- Lies between a vacuum oven's hot chamber and its cabinet front, and keeps the front below 65 °C.
- Behind it: a stainless steel flange at up to 200 °C, 367 mm square outside, round a chamber of 311 mm square with 6 mm corners. The chamber passes through the part.
- Before it: the cabinet's front sheet, 1.2 mm thick.
- Eleven stainless M4 × 20 screws clamp the three together and have to fill the flange's 6 mm thread. They lie on a 343 mm square round the chamber's axis: above at 0 and ±125 mm, on both flanks at 0 and ±120 mm, below at ±114 mm.
- The flange grows when it heats; the front hardly does.
- The door's springs push the chamber back with 128 N, which the screws take.
- Make 400 a year.

Metal bolted to metal would bring the cabinet front close to the chamber's temperature. This frame of ceramic fibre board separates them and stands the 200 °C.

The screws limit its thickness: 20 − 1.2 − 6 = 12.8 mm. I use 12 mm board. With a conductivity of about 0.1 W/mK it passes 0.037 × 0.1 / 0.012 = 0.31 W/K, or 45 W with the front at 55 °C. That front temperature is an estimate, still to be tested. The eleven stainless screws bridge the board and pass another 11 × 8.8 × 10⁻⁶ × 16 / 0.012 = 0.13 W/K, or 19 W, so a front at 55 °C receives 64 W in all. If it sheds only the board's 45 W at 55 °C in a room at 25 °C, which is 1.5 W/K, it settles at 25 + 175 × 0.44 / (0.44 + 1.5) = 65 °C and misses the need. The board must therefore become 15 mm thick, with M4 × 25 screws and the flange 3 mm farther back: that passes 0.44 × 12 / 15 = 0.35 W/K and puts the front at 25 + 175 × 0.35 / (0.35 + 1.5) = 58 °C, also still to be tested.

The outline follows the flange, 367 mm square, so the clamping force is spread over its whole face. The opening clears the chamber by 0.8 mm all round.

The holes are 6 mm for M4 screws, 1 mm of play on every side. The farthest screws are 212 mm from the axis, where the flange moves outward by 212 × 17 × 10⁻⁶ × 180 = 0.65 mm. The board is cut on a router and the holes are drilled in a jig, both with dust extraction, because ceramic fibre harms the lungs.

The part in OpenSCAD (millimetres):

```openscad
// Thermal break, drawn lying flat: the origin is on the chamber's axis, +y is up in the oven,
// and the face at z = 0 meets the cabinet's front.

$fn = 96;

BORE = 305;
WALL = 3;
BOX = BORE + 2 * WALL;
FRAME_GAP = 0.8;
FLANGE_W = 28;  // the mouth flange
BREAK_T = 12;   // the board that keeps its heat from the cabinet
MOUTH = 171.5;
MOUTH_HOLE = 6;
FRONT_SCREWS = concat(
    [for (y = [-125, 0, 125]) [y, MOUTH]],
    [for (s = [-1, 1], z = [-120, 0, 120]) [s * MOUTH, z]]
);
APRON_SCREWS = [for (y = [-114, 114]) [y, -MOUTH]];

eps = 0.01;

// Round holes that go down from z = 0.
module pierce(points, d, depth) {
    for (p = points)
        translate([p[0], p[1], -depth - eps])
            cylinder(d = d, h = depth + 2 * eps);
}

// The chamber's outline, grown by out.
module round_chamber(out, radius = undef) {
    r = is_undef(radius) ? 2 * WALL + out : radius;
    offset(r = r)
        square(BOX + 2 * out - 2 * r, center = true);
}

// A frame round the chamber's mouth
module frame() {
    difference() {
        translate([0, 0, -BREAK_T])
            linear_extrude(height = BREAK_T)
                difference() {
                    round_chamber(FLANGE_W, 12);
                    round_chamber(FRAME_GAP);
                }
        pierce(concat(FRONT_SCREWS, APRON_SCREWS), MOUTH_HOLE, BREAK_T);
    }
}

frame();
```
